Please design the lug by which we hang the alternator during assembly. Two sit on top of its frame, a steel barrel of 556 mm outside diameter, 8 mm wall and 340 mm length. Their middles are 160 mm before and behind the barrel's middle.

**Load:** the heaviest lift is engine and alternator bolted together. Eight rubber mounts carry that unit at 2.7 kN each, so it weighs 21.6 kN. Count on half of it, 11 kN, on one lug. We lift with a spreader, so the pull is upright.

**Tackle:** our shackles suit 32 mm holes. Their eyes reach up to 25 mm from the pin's centre and must clear the barrel.

**Room:** a tube of the stand later crosses straight over the rear lug, 402 mm above the shaft's axis, which is 124 mm above the barrel.

The lugs stay on for later repairs. Yearly need: 80.

An upright pull of 11 kN on a steel barrel calls for no more than a flat plate, welded on. I cut it by laser from 15 mm S235, which welds readily to the frame. For 80 a year no tool is needed.

The plate stands across the shaft. Its foot is cut to the barrel's 278 mm radius, so it sits without a gap for the weld, and is about 100 mm wide. From there the sides taper to a rounded top, 62 mm above the barrel and 62 mm under the stand's tube.

The 32 mm hole has its centre 30 mm above the barrel, which leaves 5 mm under the shackle's eyes. Above it remain 16 mm of steel. Tearing out there means shearing two faces: 11,000 / (2 × 16 × 15) = 23 MPa, a small part of the steel's 235 MPa yield strength.

The plate is weak against a pull along the shaft. I accept that because the spreader keeps the slings upright. Once the stand is on, this no longer holds for the rear lug: the tube lies 94 mm above the hole's centre, in the sling's way, and a sling led round it would pull along the shaft. For later repairs the alternator must therefore come out from under the stand before it is hung from this lug.

The model, in FreeCAD:

```python
"""Lifting lug."""

import FreeCAD as App
import Part
from FreeCAD import Vector

X = Vector(1, 0, 0)

ALT_R = 278

points = [(-55, ALT_R - 20), (55, ALT_R - 20), (28, ALT_R + 62), (-28, ALT_R + 62)]
profile = Part.makePolygon([Vector(-7.5, y, z) for y, z in points + points[:1]])
lug = Part.Face(profile).extrude(X * 15)

# Round the two upper corners
corners = [e for e in lug.Edges
           if abs(e.CenterOfMass.x) < 1e-4 and e.CenterOfMass.z > ALT_R + 61]
lug = lug.makeFillet(30, corners)

hole = Part.makeCylinder(16, 20, Vector(-10, 0, ALT_R + 30), X)
# Drawn along -X, so that the seam lies clear of the lug
seat = Part.makeCylinder(ALT_R, 20, Vector(10, 0, 0), -X)

result = lug.cut(hole).cut(seat)
Part.show(result)
```
